Design the flap that rolls a survey drone, for the right wing. Its datum is the horn's station on the hinge line, which lies at 74% of the chord.

- The wing leaves a bay 234 mm long, from 125 mm inboard of the datum to 109 outboard. Its rear face is 0.6 mm ahead of the hinge line.
- The section is Eppler 205, with a chord of 196 mm at the inner end and 154.5 at the outer.
- Four pinned hinges sit at −104, −36, 30 and 88 mm along the line, outboard positive. Each leaf is 16 mm wide, 12 long and 0.8 thick, with a 2.4 mm knuckle.
- The control horn is 1.5 mm thick. Its tab enters from below, 7 to 15 mm behind the hinge line, and its shoulders rest 5 mm below that line.
- Travel: 22° up, 28° down.
- A stalled servo puts 0.5 N·m on it through the horn. In cruise the air takes about 0.03.
- 25 a year.

Light weight behind the hinge matters more here than strength, so the flap is a hollow PA12 shell of 0.8 mm with 1.2 mm end ribs. It is sintered standing on its root, which keeps the section true. At 231.6 mm it has 1.2 mm free at each end.

The front face starts 0.6 mm behind the hinge line and slopes back at 23° above and below. A square front would strike the wing at 28° down. A slope of 20° would clear it there by only 0.1 mm at the inner end, which is less than sintering holds, so the flap might rub; 23° leaves 0.3 mm. The hollow starts 2.3 mm behind the front face, so that the wall behind the slope is nowhere under 0.8 mm.

Each hinge leaf is glued in a slot 1 mm high with 0.8 mm walls. The slots open into the hollow, so a blade can push the powder through them.

The horn's load enters at one place. There the flap has a solid block, with a slot through both skins for the tab and a flat 5 mm below the hinge line for the shoulders. The servo's moment then goes into the block and not into thin skin.

Four openings in the front face and one in each end rib let out the rest of the powder.

CAD program (CadQuery, mm):

```python
"""Right aileron, in the drone's axes: x runs aft from the nose tip, y to the right from the middle, z up from the belly.
The brief's datum lies at (422.0, 447, 80.9)."""

import math
import cadquery as cq

SKIN = 0.8
WEB = 0.8
RIB = 1.2
GLUE = 0.1  # bond line
PLAY = 0.3  # between printed pieces that slide
ESCAPE = 4.8  # holes by which the powder leaves
E205 = ((0, 2.07, 4.49, 6.57, 7.93, 8.14, 7.15, 5.51, 3.78, 2.23, 1.04, 0.25, 0), (0, -1.21, -2.06, -2.41, -2.39, -2.11, -1.73, -1.31, -0.93, -0.61, -0.33, -0.08, 0))
STATIONS = [(1 - math.cos(math.pi * k / 12)) / 2 for k in range(13)]
TRAILING = 0.8  # thickness of trailing edges
ROOT_Y, PANEL_Y, TIP_Y = 140, 322, 556
ROOT_EDGES, TIP_EDGES = ((275, 76.5), (503, 72.5)), ((300, 81.5), (454.5, 79.5))  # x and z of the leading and the trailing edge
ARM_T = 1.5
HINGE_SHARE, HINGE_GAP, HINGE_BEVEL, END_GAP = 0.74, 1.2, 23, 1.2
AILERON_HORN_Y = 447
AILERON_LEAVES = (-104, -36, 30, 88)
LEAF = (12, 16, 0.8)
KNUCKLE_D = 2.4
AILERON_ESCAPES = (-70, -12, 9, 59)
HORN_TAB, HORN_SEAT = (7, 15), 5


def eased(rows, x):
    """The row at x, on curves that pass through the given rows and never overshoot them."""
    k = min(max(sum(r[0] <= x for r in rows) - 1, 0), len(rows) - 2)
    rate = lambda i, c: (rows[i + 1][c] - rows[i][c]) / (rows[i + 1][0] - rows[i][0])

    def slope(i, c):
        p, q = rate(max(i - 1, 0), c), rate(min(i, len(rows) - 2), c)
        return 2 * p * q / (p + q) if p * q > 0 else 0

    h = rows[k + 1][0] - rows[k][0]
    t = (x - rows[k][0]) / h
    return [(1 + 2 * t) * (1 - t) ** 2 * a + t * (1 - t) ** 2 * h * slope(k, c) + t * t * (3 - 2 * t) * b + t * t * (t - 1) * h * slope(k + 1, c)
            for c, (a, b) in enumerate(zip(rows[k], rows[k + 1]))]


def foil(shape, nose, tail, wall=0.0, solid_tail=2):
    """A wing section between its leading and trailing edge, or the room in it behind a wall."""
    chord, up = tail - nose, cq.Vector(0, 0, 1)
    lines = [[nose + chord * s + up * (chord.Length * h / 100 + side * s * TRAILING / 2) for s, h in zip(STATIONS, heights)] for side, heights in zip((1, -1), shape)]
    points, run = lines[0][::-1] + lines[1][1:], [math.sin(math.pi * k / 24) for k in range(-12, 13)]
    if wall:
        inward = [(b - a).cross(up.cross(chord)).normalized() for a, b in zip(points, points[2:])]
        kept = range(solid_tail, 25 - solid_tail)
        points, run = [points[k] + inward[k - 1] * (wall * {11: 1.15, 12: 2, 13: 1.15}.get(k, 1.03)) for k in kept], [run[k] for k in kept]
    return cq.Wire.assembleEdges([cq.Edge.makeSpline(points, parameters=run), cq.Edge.makeLine(points[-1], points[0])])


def wing_edges(y):
    """Leading and trailing edge of the right wing at y."""
    f = (y - ROOT_Y) / (TIP_Y - ROOT_Y)
    return [cq.Vector(a[0] + (b[0] - a[0]) * f, y, a[1] + (b[1] - a[1]) * f) for a, b in zip(ROOT_EDGES, TIP_EDGES)]


def wing_z(x, y):
    """Height of the wing's mean line."""
    nose, tail = wing_edges(y)
    s = (x - nose.x) / (tail.x - nose.x)
    _, upper, lower = eased([(k, u, l) for k, (u, l) in enumerate(zip(*E205))], math.acos(1 - 2 * s) * 12 / math.pi)
    return nose.z + (tail.z - nose.z) * s + (tail.x - nose.x) * (upper + lower) / 200


def wing_form(start, end, wall=0.0):
    sections = [foil(E205, *wing_edges(y), wall=wall) for y in (start, end)]
    return cq.Workplane(obj=cq.Solid.makeLoft(sections, True))


def hinge_frame(origin, along):
    """x aft, y outward along the hinge, z up; the origin lies at the horn."""
    aft = along.cross(cq.Vector(0, 0, 1)).normalized()
    return cq.Plane(origin, aft, aft.cross(along))


def aileron_hinge(y):
    nose, tail = wing_edges(y)
    x = nose.x + HINGE_SHARE * (tail.x - nose.x)
    return cq.Vector(x, y, wing_z(x, y))


AILERON = hinge_frame(aileron_hinge(AILERON_HORN_Y), aileron_hinge(TIP_Y) - aileron_hinge(PANEL_Y))
ACROSS = cq.Plane(AILERON.origin, AILERON.xDir, AILERON.yDir * -1)  # square to the hinge line
FRONT = cq.Plane(AILERON.origin, AILERON.yDir, AILERON.xDir)  # along the hinge line, facing aft


def leaf_walls(leaves):
    """The walls round the slots for the hinge's leaves."""
    return (
        cq.Workplane(AILERON)
        .pushPoints([(0, y) for y in leaves])
        .box(2 * LEAF[0] - 4, LEAF[1] + 3 + 2 * WEB, LEAF[2] + 2 * (GLUE + WEB))
    )


def leaf_slots(leaves):
    """The slots, which open into the hollow so that a blade pushes the powder through, and the room for the knuckles."""
    slots = (
        cq.Workplane(AILERON)
        .pushPoints([(0, y) for y in leaves])
        .box(2 * LEAF[0] + 1, LEAF[1] + 3, LEAF[2] + 2 * GLUE)
    )
    for y in leaves:
        knuckle = cq.Workplane(ACROSS).workplane(offset=-y).circle(KNUCKLE_D / 2 + PLAY).extrude(LEAF[1] / 2 + 1.5, both=True)
        slots = slots.union(knuckle)
    return slots


def horn_block(margin, thickness, height):
    """A block round the horn's tab, centred on the hinge's height."""
    return (
        cq.Workplane(AILERON)
        .center(sum(HORN_TAB) / 2, 0)
        .box(HORN_TAB[1] - HORN_TAB[0] + 2 * margin, thickness, height)
    )


def make_right_aileron():
    """The flap that lies aft of a hinge line: bevelled, hollow, with slots for its leaves and its horn."""
    start, end = PANEL_Y + END_GAP, TIP_Y - END_GAP
    nose, rise = HINGE_GAP / 2, math.tan(math.radians(HINGE_BEVEL))

    bevel = (
        cq.Workplane(ACROSS)
        .polyline([(nose, 1), (nose, -1), (nose + 19 * rise, -20), (100, -20), (100, 20), (nose + 19 * rise, 20)])
        .close()
        .extrude(400, both=True)
    )

    behind = cq.Workplane(AILERON).center(nose + 2.3, 0).box(100, 400, 40, centered=(False, True, True))
    room = (
        wing_form(start + RIB, end - RIB, SKIN)
        .intersect(behind)  # leaves a full wall behind the bevel
        .cut(leaf_walls(AILERON_LEAVES))
        .cut(horn_block(1.5, ARM_T + 3, 40))
    )

    seat = horn_block(2, ARM_T + 2.4, HORN_SEAT).translate(AILERON.zDir * (-HORN_SEAT / 2))
    escapes = (
        cq.Workplane(FRONT)
        .pushPoints([(y, 0) for y in AILERON_ESCAPES])
        .slot2D(9, ESCAPE - 0.2)
        .extrude(nose + 3)
    )
    part = (
        wing_form(start, end)
        .intersect(bevel)
        .cut(room)
        .union(seat)
        .cut(leaf_slots(AILERON_LEAVES))
        .cut(horn_block(GLUE, ARM_T + 2 * GLUE, 40))
        .cut(escapes)
    )

    for y0, y1 in ((start - 1, start + RIB + 0.5), (end - RIB - 0.5, end + 1)):  # powder leaves by the end ribs
        slab = (
            cq.Workplane("XY", origin=(AILERON.origin.x, y0, AILERON.origin.z))
            .box(100, y1 - y0, 100, centered=(True, False, True))
        )
        vent = cq.Workplane(AILERON).center(nose + 7.5, 0).box(9, 400, 2.2).intersect(slab)
        part = part.cut(vent)
    return part


result = make_right_aileron()
```
